Each of these conductors carries 7 A from a spring socket in air to a push-on connector in ultra-high vacuum, both made for 1.5 mm round pins. Heights are from the flange's sealing face: the socket grips from 33.5 to 40.5 mm, a taller marker pin beside it ends at 47.5 mm and must stand at least 2 mm proud, and the vacuum end must lie 24 to 30 mm below the face; on the way the conductor is held vacuum-tight in a 1.6 mm metal bore from 26.3 to 30.8 mm and passes a 1.7 mm ceramic bore from 16.9 to 25.4 mm. Contacts push with up to 10 N and may catch it sideways, joining heats it to 800 °C, and 7,000 are used a year.

In vacuum the lower end loses heat almost only along its own length, so the metal must conduct well and still be stiff after the furnace. Molybdenum does both. Annealed copper, yielding at about 60 MPa, would bend under 1.5 N at the tip of the 13 mm air end.

The pin is stock 1.5 mm wire, cut to 70.8 mm and left as drawn over its length, then nickel plated for the braze. It ends 27 mm below the sealing face and 43.8 mm above it, past the socket's grip and 3.7 mm short of the marker.

Its resistance is 2.1 mΩ, so 7 A makes 0.10 W, and the vacuum end runs about 9 K above the metal bore. One unbroken wire needs no joint inside the vacuum wall. Both ends are domed over 0.45 mm to lead into the contacts.

The model, in build123d:

```python
"""Pin. One wire from air to vacuum, domed at both ends. Its vacuum end is z = 0, 27 mm below the flange's sealing face."""

from build123d import *

PIN_D, PIN_DOME = 1.5, 0.45
PIN_L = 70.8
length = PIN_L

with BuildPart() as pin:
    with BuildSketch(Plane.XZ):
        with BuildLine():
            low = TangentArc((0, 0), (PIN_D / 2, PIN_DOME), tangent=(1, 0))
            high = TangentArc((0, length), (PIN_D / 2, length - PIN_DOME), tangent=(1, 0))
            Line(low @ 1, high @ 1)
            Line(low @ 0, high @ 0)
        make_face()
    revolve(axis=Axis.Z)

result = pin.part
```
